A 4 kg pan-tilt camera stands on top of a robot's sensor head, and this part closes the head's upper box and carries it. The box has welded 2 mm aluminium walls. Inside, they form a rectangle of 236 × 246 mm with its corners cut off by 69 mm at 45°. The camera's round foot is 196 mm across and is held by four M5 screws from above, on a 176 mm circle at 45° to the walls. A seal under the foot covers the ring from 156 mm diameter outward. In the middle, a slip ring on a strap 104 mm long hangs down into the box, and cables pass beside it. Potholes shake the camera with three times its weight. It is an outdoor part, made 100 times a year.

The camera's picture shakes with whatever it stands on, so I make the lid a flat 4 mm plate, twice as thick as the walls. It is laser-cut from 5052, like the sheet round it.

The outline follows the inside of the walls, 0.1 mm smaller on each edge. The plate drops in flush with their tops and is TIG welded along the seam.

A 140 mm hole in the middle lets the 104 mm strap hang through, with room for cables at its ends. It stays inside the seal's 156 mm, so 8 mm of plate is left between hole and seal. Nobody can hold nuts inside the closed box. The four screw holes are therefore 6.4 mm, for M5 clinch nuts pressed in from below. Between each of them and the middle hole remain almost 15 mm of plate. The threads are masked when the head is powder coated.

The model, in CadQuery:

```python
"""Riser lid."""

import cadquery as cq


def whole(half):
    """An outline from its half at +x."""
    return [*half, *[(-p[0], *p[1:]) for p in reversed(half)]]


SEAM = 0.1
CLINCH = {3: (4.2, 6.3, 1.5), 4: (5.4, 7.9, 2), 5: (6.4, 8.7, 2), 6: (8.7, 11, 4)}  # hole, body, height
LID = 4
RISER = (118, 123)
RISER_CHAMFER = 69
CAMERA_PCD = 176


def octagon(half, chamfer_size):
    """Anticlockwise from the +x end of the edge at -y; the first four corners lie at +x."""
    x, y = half
    return whole([(x - chamfer_size, -y), (x, chamfer_size - y), (x, y - chamfer_size), (x - chamfer_size, y)])


RISER_LINE = octagon(RISER, RISER_CHAMFER)


def lid_plate(line):
    return cq.Workplane("XY").polyline(line).close().offset2D(-SEAM).extrude(-LID).edges("|Z").fillet(3)


lid = (
    lid_plate(RISER_LINE)
    .faces(">Z")
    .workplane(origin=(0, 0, 0))
    .hole(140)
    .faces(">Z")
    .workplane(origin=(0, 0, 0))
    .polarArray(CAMERA_PCD / 2, 45, 360, 4)
    .hole(CLINCH[5][0])
)

result = lid
```
